A leaning column on a workshop stand has two upright side plates of 6 mm steel, 128 mm apart inside. We need the wall that closes the column toward the gun; 60 a year.

Take as datum the base plate's top, below the rear face of the gun's flange. The side plates' front edge starts on the base 258 mm ahead of the datum and rises straight to a corner 228 mm behind it and 985 mm up. From there it runs level, forward to the flange. The corner has a radius of 9 mm, and the edges carry 0.5 mm chamfers. The wall is welded to the sides, base and flange.

Its main duty is against twist: a side pull of 200 N on the gun's arms, 1,205 mm ahead of the flange and about 1,400 mm from the leaning post's axis, twists the post with 280 N m. The stand is painted.

Closing the section is what makes the column stiff in twist. As a box of about 134 x 130 mm with 6 mm walls it sees 280,000 / (2 x 134 x 130 x 6) = 1.3 MPa. Strength is no issue, so thickness follows the side plates: 6 mm S235 gives equal weld partners.

One strip, 128 mm wide, covers both runs with a single bend of about 116°. That saves a weld across the re-entrant corner, where the head bends away from the post. The inside radius is 9 mm, one and a half times the thickness, and matches the sides' corner.

The outer face lies 0.5 mm behind the side plates' edges, so it meets flat plate behind their chamfers. The foot is cut square and stands on its lower edge; the weld fills the wedge under it. At 60 a year, laser and press brake need no tool of their own.

The part in OpenSCAD (millimetres):

```openscad
// Column front. x runs rearward, z up from the floor; the brief's datum lies at x = 680, z = 230.

$fn = 96;

DRESSED = 0.5;  // the cut edges of the base plate and the column's sides are broken so far
BASE_TOP = 230;
COLUMN_W = 140;
COLUMN_T = 6;
COLUMN_R = 9;
COLUMN_FRONT = [[422, BASE_TOP], [908, 1215], [680, 1215]];  // from the base up to the flange

function unit(v) = v / norm(v);
function left(a, b) = unit([a.y - b.y, b.x - a.x]);
function arc(centre, r, from, to, steps) =
    [for (i = [0:steps]) let (t = from + (to - from) * i / steps) centre + r * [cos(t), sin(t)]];

// A path of three points moved to its left.
function beside(path, distance) =
    let (p = left(path[0], path[1]), q = left(path[1], path[2]))
    [path[0] + p * distance, path[1] + (p + q) / (1 + p * q) * distance, path[2] + q * distance];

// The section of a strip that is bent to the left along a path of three points, with square ends.
module band(path, thickness, radius) {
    p = left(path[0], path[1]);
    q = left(path[1], path[2]);
    centre = beside(path, radius)[1];
    from = atan2(-p.y, -p.x);
    to = from + acos(p * q);
    steps = ceil($fn * (to - from) / 360);
    right_side = beside(path, -thickness / 2);
    left_side = beside(path, thickness / 2);
    polygon(concat(
        [right_side[0]],
        arc(centre, radius + thickness / 2, from, to, steps),
        [right_side[2], left_side[2]],
        arc(centre, radius - thickness / 2, to, from, steps),
        [left_side[0]]
    ));
}

FRONT_PATH = beside(COLUMN_FRONT, -COLUMN_T / 2 - DRESSED);  // the walls meet the sides behind their dressed edges

// a square-cut foot stands on its lower edge
slant = unit(FRONT_PATH[1] - FRONT_PATH[0]);
lift = (BASE_TOP + abs(slant.x) * COLUMN_T / 2 - FRONT_PATH[0].y) / slant.y;
path = [FRONT_PATH[0] + slant * lift, FRONT_PATH[1], FRONT_PATH[2]];

module wall() {
    rotate([90, 0, 0])
        linear_extrude(height = COLUMN_W - 2 * COLUMN_T, center = true)
            band(path, COLUMN_T, COLUMN_R + COLUMN_T / 2);
}

wall();
```
